In a desk fan that is tilted by hand, friction on two trunnions keeps the angle. This part rubs on the underside of one trunnion, a 22 mm cylinder of glass-filled nylon that turns through 16 degrees, and passes a spring's force to it. It slides in an upright blind bore, 11.95 mm wide at its mouth, 11.7 at its floor and 12.6 deep. The trunnion's lowest line runs 0.2 mm above the mouth. The spring stands on the bore's floor; it is 8 mm outside and gives the 45 N that are wanted when it is 11 mm long. The part must neither jam nor rattle, and needs no service. The yearly need is 80,000.

From the bore's floor to the trunnion there are 12.8 mm, and the spring gives its 45 N at 11. That fixes the thickness under the rubbing face at 1.8 mm.

The rest is a guide. A skirt makes the part a cup 8 mm long and 11.6 wide, so that nearly its whole length runs in the bore and it can't tip and jam. It tapers slightly, as the bore does, and keeps about 0.35 mm of play all the way down. The cup's 8.4 mm bore holds the spring upright and leaves a wall of about 1.5 mm.

The face is flat, so the part may turn in its bore without harm. It meets the trunnion along an 11.6 mm line, at 45 / 11.6 = 4 N per mm. Acetal slides on nylon without sticking. It is moulded and parted at that face.

CAD program (build123d, mm):

```python
"""Tilt shoe. z from the face that rubs on the trunnion"""

from build123d import *

SHOE_D, SHOE_L, SHOE_T = 11.6, 8, 1.8
TILT_SPRING = (1.1, 8, 11, 16)  # wire, outside, fitted, free; 45 N on each shoe hold the tilt with 0.7 N m, and the fan tips at 1.1


def figure(plane, points, r=0, grow=0):
    with BuildSketch(plane) as sketch:
        Polygon(*points, align=None)
        if grow:
            offset(amount=grow, kind=Kind.INTERSECTION)
        if r:
            fillet(sketch.vertices(), r)
    return sketch.sketch


def turned(points, mode=Mode.ADD):
    """Revolves a profile of (radius, z) about z."""
    revolve(figure(Plane.XZ, points), Axis.Z, mode=mode)


r, bore = SHOE_D / 2, TILT_SPRING[1] / 2 + 0.2
with BuildPart() as shoe:
    turned([(0, 0), (r, 0), (r - 0.08, 0.4 - SHOE_L), (r - 0.5, -SHOE_L), (bore + 0.1, -SHOE_L), (bore, -SHOE_T), (0, -SHOE_T)])

result = shoe.part
```
